It supports the far end of a ball screw and is fitted after it, along the screw, over a bearing already there. Heights are from its seats, sides from the centreline, depths from the base's end.
- Axis 29 high. Bearing 26 x 8, at depth 6 to 14, free to move lengthwise.
- Seats 27.5 to 43 out; between them the base rises 2.5.
- M5 threads 32.5 out, at depths 7 and 21. Fixed 4 mm dowels, 6 high, 39 out at depth 14.
- End plate: M5 screws 25 out, 18 high, reaching 9 in. Two more M5 screws hold it to the base, 25 out and 3.5 below the seats.
- Two 16 mm buffers strike at depth 28, 35 out and 35 high: 6.8 kN together, outward.
- The ball nut's flange is 48 wide and 40 high. Its four screws, at 45 degrees on a 38 circle, reach depth 15.25 at worst and are tightened with this part in place.
- Room: 49.7 high, 96 wide.
- 600 a year.

The block has to arrive along the screw, so round dowel holes are out. Two forks, 4.02 wide and open toward the carriage, slide onto the dowels and stop the block flush with the base.

It is milled from 6061-T6 bar, 28 x 86 x 48. The 26 mm bore runs right through, with no shoulder, so the bearing can float. An arch clears the raised base.

The buffers strike the full 28 mm depth at the sides. Between them a relief 52 wide and 13 deep takes the nut's flange and screw heads with 0.25 mm to spare, and leaves a 15 mm web. Four 6 mm holes through the web let a driver reach the nut's screws.

The forks can't resist an outward blow. Four M5 screws at about 7 kN each and 0.15 friction hold 4.2 of the 6.8 kN. The end plate must take the rest, which needs a test.

CAD program (build123d, mm):

```python
"""Floating block. It slides over its bearing and onto two dowels, which set it across and stop it flush with the base's end.

x = 0 is its face toward the carriage, and x = 28 the base's end; z = 0 lies 11 below the seats.
"""

import math
from build123d import *

PITCH = {2: 0.4, 3: 0.5, 4: 0.7, 5: 0.8, 6: 1.0}
CLEARANCE = {3: 3.4, 4: 4.5, 5: 5.5}
COUNTERBORE = {4: 7.5, 5: 9.5}
DRILL_POINT = 140
LEAD_IN = 0.5
DOWEL_D, DOWEL_L = 4, 12
DOWEL_SLIP = 4.02
DOWEL_IN = DOWEL_L / 2
DOWEL_DEPTH = DOWEL_IN + 0.5
UP = (0, 0, 1)
FAR = (1, 0, 0)
NEAR = (-1, 0, 0)
SIDES = (-1, 1)
AXIS_Z = 40
CARRIAGE_L = 120
RAIL_W = 15
RAIL_Y = 35
SEAT_Z = 11
SEAT_Y = 43
SHOULDER_Y = RAIL_Y - RAIL_W / 2  # the base's raised middle ends here, and the seats begin
NUT_PCD = 38
NUT_BOLTS = [(a * NUT_PCD / math.sqrt(8), b * NUT_PCD / math.sqrt(8)) for a in SIDES for b in SIDES]
NUT_HOLES = [(CARRIAGE_L / 2, y, AXIS_Z + z) for y, z in NUT_BOLTS]
BLOCK_L, BLOCK_W, BLOCK_Z, BLOCK_CORNER = 28, 2 * SEAT_Y, 59, 4
ARCH_Y, ARCH_Z, ARCH_R = SHOULDER_Y + 1, 17, 5.5
RELIEF_W, RELIEF_DEPTH = 52, 13  # takes the nut's flange and screw heads over all that the bumpers can give
DRIVER_HOLE_D = 6  # the nut's screws are tightened through the floating block
BLOCK_ROW, BLOCK_SINK, BLOCK_DOWEL_Y = 32.5, 5.5, 39
BLOCK_HOLES = [(x, s * BLOCK_ROW, BLOCK_Z) for s in SIDES for x in (BLOCK_L / 4, 3 * BLOCK_L / 4)]
BLOCK_DOWELS = [(BLOCK_L / 2, s * BLOCK_DOWEL_Y, SEAT_Z) for s in SIDES]
FLOAT_D = 26
TIE_Y = 25
TIE_RISE = 11
TIE_THREAD = 10.5
END_HIGH = [(s * TIE_Y, AXIS_Z - TIE_RISE) for s in SIDES]
HANGING = (Align.CENTER, Align.CENTER, Align.MAX)


def facing(point, out):
    """A place on a face, with z pointing out of it."""
    return Plane(point, z_dir=out).location


def at_x(x, spots):
    return [(x, y, z) for y, z in spots]


def drilled_depth(size, thread):
    """How deep the core hole of a blind thread is at its full diameter."""
    return thread + 2 * PITCH[size]


def point_length(d):
    return d / 2 / math.tan(math.radians(DRILL_POINT / 2))


def holes(points, out, d, depth, pointed=False, lead_in=0, above=0):
    """Round holes into the face that looks along out; above also clears what stands over that face."""
    with Locations(*(facing(p, out) for p in points)):
        with Locations((0, 0, above)):
            Cylinder(d / 2, depth + above, align=HANGING, mode=Mode.SUBTRACT)
        if pointed:
            with Locations((0, 0, -depth)):
                Cone(0, d / 2, point_length(d), align=HANGING, mode=Mode.SUBTRACT)
        if lead_in:
            Cone(d / 2, d / 2 + lead_in, lead_in, align=HANGING, mode=Mode.SUBTRACT)


def tapped_holes(points, out, size, thread):
    holes(points, out, size - PITCH[size], drilled_depth(size, thread), pointed=True)
    holes(points, out, size, thread)


def counterbored_holes(points, out, size, sink, through, above=0):
    holes(points, out, CLEARANCE[size], through)
    holes(points, out, COUNTERBORE[size], sink, above=above)


def round_corners(sketch, corners):
    """Rounds the corners (u, v, radius) of a sketch, and their mirror images."""
    for u, v, radius in corners:
        fillet([c for c in sketch.vertices() if abs(abs(c.X) - u) < 1e-3 and abs(c.Y - v) < 1e-3], radius)


def both_sides(half):
    """A closed outline from its right half."""
    return [*half, *((-u, v) for u, v in reversed(half))]


def block_section():
    out = BLOCK_W / 2
    half = [(ARCH_Y, ARCH_Z), (ARCH_Y, SEAT_Z), (out, SEAT_Z), (out, BLOCK_Z - BLOCK_CORNER), (out - BLOCK_CORNER, BLOCK_Z)]
    with BuildSketch() as section:
        Polygon(*both_sides(half), align=None)
        round_corners(section, [(ARCH_Y, ARCH_Z, ARCH_R)])
    return section.sketch


def dowel_fork(y):
    """A slot that opens toward -x with a lead-in, and ends round the dowel at y."""
    r, x, flare = DOWEL_SLIP / 2, BLOCK_L / 2, DOWEL_SLIP / 2 + 2 * LEAD_IN
    with BuildSketch(Plane.XY.offset(SEAT_Z)) as fork:
        with BuildLine():
            Polyline((x, y + r), (LEAD_IN, y + r), (-LEAD_IN, y + flare), (-DOWEL_D, y + flare), (-DOWEL_D, y - flare), (-LEAD_IN, y - flare), (LEAD_IN, y - r), (x, y - r))
            ThreePointArc((x, y - r), (x + r, y), (x, y + r))
        make_face()
    return fork.sketch


section = Plane.YZ * block_section()
forks = [dowel_fork(y) for _, y, _ in BLOCK_DOWELS]
with BuildPart() as block:
    extrude(section, BLOCK_L, FAR)
    Box(RELIEF_DEPTH, RELIEF_W, BLOCK_Z, align=(Align.MIN, Align.CENTER, Align.MIN), mode=Mode.SUBTRACT)
    holes([(RELIEF_DEPTH, 0, AXIS_Z)], NEAR, FLOAT_D, BLOCK_L, lead_in=LEAD_IN)
    holes([(BLOCK_L, y, z) for _, y, z in NUT_HOLES], FAR, DRIVER_HOLE_D, BLOCK_L)
    tapped_holes(at_x(BLOCK_L, END_HIGH), FAR, 5, TIE_THREAD)
    counterbored_holes(BLOCK_HOLES, UP, 5, BLOCK_SINK, BLOCK_Z - SEAT_Z)
    for fork in forks:
        extrude(fork, DOWEL_DEPTH, UP, mode=Mode.SUBTRACT)

result = block.part
```
